- Closes the opening in a robot's flank, behind which a drive wheel and the battery's isolating plug are serviced.
- Heights are from the floor, lengths from the wheel's axle.
- The opening runs from −208.5 to +208.5 mm, between two painted steel shells, and from the base plate at 35 mm up to a plastic deck at 192 mm. The panel lies flush with the shells.
- Fixing points: M4 nuts at ±198 mm, at heights of 80 and 168 mm, in strips behind the shells' 2.5 mm sheet.
- It must come straight out sideways, with tools used from outside only.
- Parts inside reach to 16 mm behind the outer face.
- It takes leaning hands and knocks without drumming.
- 600 a year.

A bare flat sheet of this length would drum and show its edges. The panel is therefore a shallow channel in 2.5 mm DC01: laser-cut, with the upper and lower edges bent inward by 14 mm, then powder coated. The flanges stiffen its whole length and stop 2 mm short of the parts inside. The sheet matches the shells, so with its back on the strips the face comes flush.

It measures 415 × 155 mm, which leaves 1 mm all round. The ends stay flat, because the strips lie behind them; flanges there would strike the strips.

Four 5.5 mm holes take M4 screws from outside. The 1.5 mm of play lets the fitter even out the gaps before tightening. No hook or tongue holds the panel, so once the screws are out it comes straight off, even with little room beside the robot.

The part in build123d (millimetres):

```python
"""Side panel."""

import math
from functools import cache
from build123d import *

SHELL_W = 588
SHELL_T = 2.5
SIDE_X = SHELL_W / 2
SEAM_Y, SEAM_GAP = 208, 1
BASE_Z, BASE_T = 25, 10
FLOOR = BASE_Z + BASE_T  # top of the base plate
PANEL_GAP, PANEL_FLANGE, PANEL_SCREW_Y, PANEL_SCREW_PITCH, PANEL_SCREW_HOLE = 1, 14, 198, 88, 5.5  # four white screws hold a side panel, which comes straight out
SEAM_STRIP_Z = 124
LIP_Z = 192
HANGING = (Align.CENTER, Align.CENTER, Align.MAX)


def four(x, y):
    return [(x, y), (-x, y), (-x, -y), (x, -y)]


def outline(corners, plane=Plane.XY):
    """A face through corners (u, v), or (u, v, radius) where the corner is round."""
    runs = []
    for before, corner, after in zip([corners[-1], *corners], corners, [*corners[1:], corners[0]]):
        p, radius = Vector(*corner[:2]), corner[2] if len(corner) > 2 else 0
        a, b = (Vector(*before[:2]) - p).normalized(), (Vector(*after[:2]) - p).normalized()
        half = math.radians(a.get_angle(b)) / 2
        reach = radius / math.tan(half)
        runs.append([p + a * reach, p + (a + b).normalized() * (radius / math.sin(half) - radius), p + b * reach] if radius else [p])
    edges = []
    for run, following in zip(runs, [*runs[1:], runs[0]]):
        edges += [Edge.make_three_point_arc(*run)] if len(run) == 3 else []
        edges += [Edge.make_line(run[-1], following[0])] if (run[-1] - following[0]).length > 1e-6 else []
    face = Face(Wire(edges))
    return plane * (face if face.normal_at().Z > 0 else -face)


def strip(path, thick, radius, plane=Plane.XY):
    """The section of a bent sheet: one face follows path, the metal lies on its left, radius is inside the bends."""
    points = [Vector(*p) for p in path]
    ways = [(b - a).normalized() for a, b in zip(points, points[1:])]
    near, far = [], []
    for p, a, b in zip(points, [ways[0], *ways], [*ways, ways[-1]]):
        turn = a.cross(b).Z
        q = p + Vector(-a.Y - b.Y, a.X + b.X) * (thick / (1 + a.dot(b)))
        near.append((p.X, p.Y, 0 if abs(turn) < 1e-6 else radius + thick * (turn > 0)))
        far.append((q.X, q.Y, 0 if abs(turn) < 1e-6 else radius + thick * (turn < 0)))
    return outline(near + far[::-1], plane)


def drill(points, d, plane=Plane.XY, depth=None):
    """Plain holes into the plane, from its z side; through all if no depth is given."""
    with Locations(*[plane * Pos(*p) for p in points]):
        Cylinder(d / 2, depth or 1000, align=HANGING if depth else Align.CENTER, mode=Mode.SUBTRACT)


PANEL_SCREWS = [(y, SEAM_STRIP_Z + z) for y, z in four(PANEL_SCREW_Y, PANEL_SCREW_PITCH / 2)]


@cache
def make_side_panel():
    inner, low, high = SIDE_X - PANEL_FLANGE, FLOOR + PANEL_GAP, LIP_Z - PANEL_GAP
    with BuildPart() as panel:
        extrude(strip([(inner, low), (SIDE_X, low), (SIDE_X, high), (inner, high)], SHELL_T, SHELL_T, Plane.XZ), SEAM_Y - SEAM_GAP / 2, both=True)
        drill(PANEL_SCREWS, PANEL_SCREW_HOLE, Plane.YZ.offset(SIDE_X), SHELL_T)
    return panel.part


result = make_side_panel()
```
